This shaft joins a gear to the impeller of an engine's coolant pump and turns at 1,800 rpm with about 20 N m. Taking the gear-side face of the bearings as zero, two 6206 bearings (30 mm bore) lie side by side back to -32 mm; an oil seal at -33 to -41 mm and a coolant seal at -46 to -54 mm both run on 30 mm; the impeller's hub, 20 mm bore, sits from -57 to -85 mm; on the other side the gear, 30 mm bore and 160 mm pitch diameter, sits from 39 to 69 mm on an 8 x 7 x 25 mm key. Coolant wets the impeller end and engine oil the gear end, the bearings go on from the impeller's side and the gear from its own, and the yearly need is 80.

Coolant at one end and two seal lips decide the material: stainless steel 420 resists rust, and at 45 HRC the lips don't groove it.

The diameters fall from the middle toward both ends, so everything slides on from its own side. A 38 mm collar, 39 mm long, stops the bearings at one end and the gear at the other. It bears only on the bearing's inner ring.

Bearings and seals share one 30.01 mm seat, and the gear's seat is 30.04 mm for a press fit, with a keyseat 4 mm deep. These seats are ground in one holding, so gear and seals run true to the bearings.

Both seal lips have to pass over the seat's edge at -57 mm, and a sharp step from 20.05 to 30.01 mm would cut them. So a smooth lead-in rises there from 27.5 mm to the full seat over 2.5 mm, and ends 0.5 mm short of the coolant seal. Impeller and gear have bores 0.05 and 0.04 mm smaller than their seats and would catch on a square end, so each end of the shaft has a 1 mm chamfer to start them.

The impeller's seat is 20.05 mm and knurled, to grip a plain 20 mm bore without a nut in the water's way.

Strength doesn't set the sizes. The thinnest part sees 20,000 / 1,571 = 13 MPa in torsion. The shaft is 154 mm long, turned from both ends.

The model, in build123d:

```python
"""Water pump shaft, along y with the gear toward +y. The brief's zero, the gear-side face of the bearings, lies at y = 1294."""

import math
from build123d import *

BLOCK_Y = (200, 1290)
GEAR_W = 30
GEAR_SEAT = 30.04
RECESS_DEPTH = 4
GEAR_KEY = (8, 25, 11)
PLATE_Y = (BLOCK_Y[1], BLOCK_Y[1] + 10)
OUTER_GEAR_Y = 1333
X, Y, Z = Vector(1, 0, 0), Vector(0, 1, 0), Vector(0, 0, 1)
ADD = Mode.ADD
CUT = Mode.SUBTRACT


def about(middle, size):
    return (middle - size / 2, middle + size / 2)


def facing(point, way):
    """A place whose z points along way."""
    return Location(Plane(origin=point, z_dir=way))


def route(points, radii, closed=False):
    """Straight lines through the points, each corner rounded to its radius."""
    points, corners = [Vector(p) for p in points], []
    for k, (p, r) in enumerate(zip(points, radii)):
        if not r or not closed and k in (0, len(points) - 1):
            corners.append((p, None, p))
            continue
        a, b = (points[k - 1] - p).normalized(), (points[(k + 1) % len(points)] - p).normalized()
        half = math.acos(a.dot(b)) / 2
        corners.append((p + a * (r / math.tan(half)), p + (a + b).normalized() * (r / math.sin(half) - r), p + b * (r / math.tan(half))))
    edges = []
    for k, (start, middle, end) in enumerate(corners):
        following = corners[(k + 1) % len(corners)][0]
        if middle is not None:
            edges.append(Edge.make_three_point_arc(start, middle, end))
        if (closed or k < len(corners) - 1) and (following - end).length > 1e-6:
            edges.append(Edge.make_line(end, following))
    return Wire(edges)


def outline(corners):
    """A sketch from corners (u, v) or (u, v, radius)."""
    if sum(a[0] * b[1] - b[0] * a[1] for a, b in zip(corners, [*corners[1:], corners[0]])) < 0:
        corners = corners[::-1]
    return Sketch([Face(route([c[:2] for c in corners], [c[2] if len(c) > 2 else 0 for c in corners], True))])


def oblong(us, vs, r=0):
    return outline([(us[0], vs[0], r), (us[1], vs[0], r), (us[1], vs[1], r), (us[0], vs[1], r)])


def prism(axis, sketches, span, mode=ADD):
    """Extrudes sketches over a span of "x" (drawn in y, z), "y" (drawn in x, z) or "z" (drawn in x, y); or over each of several spans."""
    plane, way = {"x": (Plane.YZ, X), "y": (Plane.XZ, Y), "z": (Plane.XY, Z)}[axis]
    spans = span if isinstance(span, list) else [span]
    faces = [f for s in (sketches if isinstance(sketches, list) else [sketches]) for f in s.faces()]
    extrude([Pos(way * min(s)) * (plane * f) for s in spans for f in faces], max(spans[0]) - min(spans[0]), dir=way, mode=mode)


def turned(profile, at=(0, 0, 0), way=Z, mode=ADD):
    """Revolves corners (radius, height) or (radius, height, corner radius) about the axis through at."""
    revolve(facing(at, way) * (Plane.XZ * outline(profile).face()), Axis(at, way), mode=mode)


def stepped(start, steps, at=(0, 0, 0), way=Y, mode=ADD):
    """A shaft or bore from start, in steps of (diameter, end)."""
    profile, h = [(0, start)], start
    for d, end in steps:
        profile += [(d / 2, h), (d / 2, end)]
        h = end
    turned([*profile, (0, h)], at, way, mode)


def keyseat(key, y):
    width, length, floor = key
    prism("z", oblong(about(0, width), about(y, length), width / 2), (floor, floor + width), CUT)


SPIGOT_FACE = PLATE_Y[0] + RECESS_DEPTH
PUMP_BEARING_Y = SPIGOT_FACE - 16
VOLUTE_BACK = 1239
IMPELLER_Y, IMPELLER_BORE = (VOLUTE_BACK - 30, VOLUTE_BACK - 2), 20
WATER_SHAFT_STEPS = [(IMPELLER_BORE + 0.05, IMPELLER_Y[1]), (30.01, PUMP_BEARING_Y + 16), (38, OUTER_GEAR_Y), (GEAR_SEAT, OUTER_GEAR_Y + GEAR_W)]  # the impeller's seat is knurled
LEAD_IN_D, LEAD_IN, END_CHAMFER = 27.5, 2.5, 1  # the seals' lips slide up the lead-in onto the bearings' seat

with BuildPart() as shaft:
    stepped(IMPELLER_Y[0], WATER_SHAFT_STEPS)
    chamfer([shaft.edges().sort_by(Axis.Y)[k] for k in (0, -1)], END_CHAMFER)
    beyond = WATER_SHAFT_STEPS[1][0] - LEAD_IN_D / 2  # the cut runs as far outside the seat's surface as it starts under it
    turned([(LEAD_IN_D / 2, IMPELLER_Y[1]), (beyond, IMPELLER_Y[1]), (beyond, IMPELLER_Y[1] + 2 * LEAD_IN)], way=Y, mode=CUT)
    keyseat(GEAR_KEY, OUTER_GEAR_Y + GEAR_W / 2)

result = shaft.part
```
